A display panel has 17 small lamps under a dark lens. Light from one lamp must not show at its neighbour.

Datum: z = 0 on the circuit board's face, x to the right, y away from the user.

- Nine lamps on an arc of 62 mm radius about (0, 54.5), 5.8° apart, centred on x = 0 at the near side.
- Three lamps at y = 33: x = 14.4, 19 and 23.6.
- Single lamps at (−13, 4.5), (0, 4.5), (13, 4.5), (33, 22) and (33, 15).
- The lamps are 0.6 mm high. Over each lamp stands a clear rod, 3 mm across at its foot at z = 1 and 3.15 mm near its top. The rods hang from a flat web whose underside is at z = 7.2.
- A timer display, 50.3 × 19 mm, centred on (0, 20), rises through the same space.
- Must not press on the board.
- 30,000 a year.

Each lamp needs its own opaque well. One black ABS moulding gives all 17 and keeps them in register with the rods.

The wells are 3.4 mm across at the top and widen slightly toward the board, so the rods drop in with at least 0.25 mm of play. Walls are nominally 1.2 mm; the taper leaves 1.13 mm at the foot, and 1.05 mm there between the lamps at y = 33. A single well is then 5.8 mm across. The three lamps in a row are only 4.6 mm apart, and those on the arc 6.3 mm, so separate wells would overlap or leave a sliver of steel in the mould. I join each of these groups into one bar with holes in it.

All wells hang from a web, 68 × 48 × 1.2 mm, that is glued under the rods' own web. A window 0.6 mm larger than the timer lets it through. The wells stop 0.25 mm above the board: low enough to screen the lamps, with no load on the board.

The model, in CadQuery:

```python
"""Light mask."""

from math import cos, radians, sin, tan
import cadquery as cq

CASE_H = 57
CASE_WALL = 2.8
LENS_T = 1.5
ROOF = CASE_H - LENS_T - CASE_WALL
DRAFT = 0.6
DISPLAY_TOP = 44
DIGITS_AT, DIGITS_SIZE = (0, 20), (50.3, 19)
LEVEL_R = 62


def level_point(r, k):
    """The point at step k along the level row's arc, r from the arc's centre."""
    return r * sin(radians(5.8 * k)), 54.5 - r * cos(radians(5.8 * k))


LEVEL_LAMPS = [level_point(LEVEL_R, k) for k in range(-4, 5)]
GAUGE_LAMPS = [(19 + 4.6 * k, 33) for k in (-1, 0, 1)]
SINGLE_LAMPS = [(-13, 4.5), (0, 4.5), (13, 4.5), (33, 22), (33, 15)]  # modes, run, pause
LAMPS = LEVEL_LAMPS + SINGLE_LAMPS + GAUGE_LAMPS
LAMP_D = 3.4
MASK_WALL = 1.2
MASK_FOOT = 0.25
WEB_AT = (4, 12.5)
WEB_SIZE = (68, 48)
MASK_T = 1.2
GUIDE_T = 1.5


def post(at, start, end, d, draft=DRAFT):
    """A round boss or core along z that is d across at its free end and grows toward its start."""
    way, length = (1 if end > start else -1), abs(end - start)
    return cq.Solid.makeCone(
        d / 2 + length * tan(radians(draft)), d / 2, length, cq.Vector(*at, start), cq.Vector(0, 0, way)
    )


PANEL_H = ROOF - DISPLAY_TOP
MASK_H = PANEL_H - GUIDE_T


def timer_frame(z, thickness):
    """The web of the light mask and of the light guide."""
    window = (
        cq.Workplane("XY", origin=(*DIGITS_AT, z - 1))
        .rect(DIGITS_SIZE[0] + 0.6, DIGITS_SIZE[1] + 0.6)
        .extrude(thickness + 2)
    )
    return (
        cq.Workplane("XY", origin=(*WEB_AT, z))
        .rect(*WEB_SIZE)
        .extrude(thickness)
        .edges("|Z")
        .fillet(4)
        .cut(window)
    )


def level_slot(z, width):
    """The outline round the curved row of level lamps."""
    outer, inner = LEVEL_R + width / 2, LEVEL_R - width / 2
    return (
        cq.Workplane("XY", origin=(0, 0, z))
        .moveTo(*level_point(outer, -4))
        .threePointArc(level_point(outer, 0), level_point(outer, 4))
        .tangentArcPoint(level_point(inner, 4), relative=False)
        .threePointArc(level_point(inner, 0), level_point(inner, -4))
        .tangentArcPoint(level_point(outer, -4), relative=False)
        .close()
        .val()
    )


def gauge_slot(z, width):
    """The outline round the straight row of gauge lamps."""
    length = GAUGE_LAMPS[-1][0] - GAUGE_LAMPS[0][0]
    return cq.Workplane("XY", origin=(*GAUGE_LAMPS[1], z)).slot2D(length + width, width).val()


def make_light_mask():
    """A well round each lamp and its rod, on one web that is glued under the light guide; z = 0 is the board's face."""
    well = LAMP_D + 2 * MASK_WALL
    mask = timer_frame(MASK_H - MASK_T, MASK_T)
    for at in SINGLE_LAMPS:
        mask = mask.union(cq.Workplane(obj=post(at, MASK_H - 1, MASK_FOOT, well)))
    for slot in (level_slot, gauge_slot):
        row = cq.Solid.makeLoft([slot(MASK_FOOT, well), slot(MASK_H - 1, well + 0.2)], True)
        mask = mask.union(cq.Workplane(obj=row))
    for at in LAMPS:
        mask = mask.cut(cq.Workplane(obj=post(at, -0.1, MASK_H + 0.1, LAMP_D)))
    return mask


result = make_light_mask()
```
